- Holds the brake magnets of an exerciser near its flywheel and swings them away to ease the resistance.
- Datum: the flywheel's axis; forward and up are positive. The rim is 240 mm across and 28 wide.
- Three curved magnets, 30 × 22 × 5, sit inside it, centred 7°, 18° and 29° below the forward direction. Their gap to the rim is 2 mm when closed and 8 or more when open.
- Pivot: a 13 mm steel tube on a cross bolt, 78 forward and 116 below.
- A spring on an M6 screw pushes it closed, 22 above the axis. A 1.5 mm cable pulls it open, 40 above.
- A 6 mm stop pin, 124 forward and 54 above, sets the closed position.
- It should link the magnets' fields behind them.
- 20,000 a year, indoors.

The magnets need iron behind them, so the arm itself is mild steel: a 30 × 6 mm flat bar, as wide as the magnets are long. Its inside radius is 120 + 2 + 5 = 127 mm, which makes the gap even along all three.

The arc runs from 62° below the forward direction, 6° past the pivot, up to the level of the axis. There it goes straight up for 62 mm. This flat leg takes the spring's screw in a 6.6 mm hole and the cable in a 3 mm one, and rests on the stop pin. The pivot tube is welded to the outside of the arc, clear of the rim.

Opening by 8° moves the magnets' middles to gaps of about 11 to 16 mm. When closed, their pull bends the bar by an estimated 0.1 mm, small against 2.

The bar is bent, drilled and tumbled, then zinc plated after welding.

The model, in OpenSCAD:

```openscad
// Yoke.

$fn = 96;

YOKE_R = 127;
YOKE_T = 6;
YOKE_W = 30;
YOKE_TAIL = 6;
YOKE_LEG = 62;
YOKE_PIVOT_ANGLE = -56;
SPRING_Z = 22;
CABLE_Z = 40;

end_angle = YOKE_PIVOT_ANGLE - YOKE_TAIL;
outer_r = YOKE_R + YOKE_T;
arc_steps = 62;
eps = 0.1;

function polar(r, angle) = [r * cos(angle), r * sin(angle)];

function arc(r, from, to) =
    [for (i = [0:arc_steps]) polar(r, from + (to - from) * i / arc_steps)];

module profile() {
    polygon(concat(
        arc(YOKE_R, end_angle, 0),
        [[YOKE_R, YOKE_LEG], [outer_r, YOKE_LEG]],
        arc(outer_r, 0, end_angle)
    ));
}

module leg_hole(d, z) {
    translate([YOKE_R - eps, 0, z])
        rotate([0, 90, 0])
            cylinder(d = d, h = YOKE_T + 2 * eps);
}

difference() {
    rotate([90, 0, 0])
        linear_extrude(height = YOKE_W, center = true)
            profile();
    leg_hole(6.6, SPRING_Z);
    leg_hole(3, CABLE_Z);
}
```
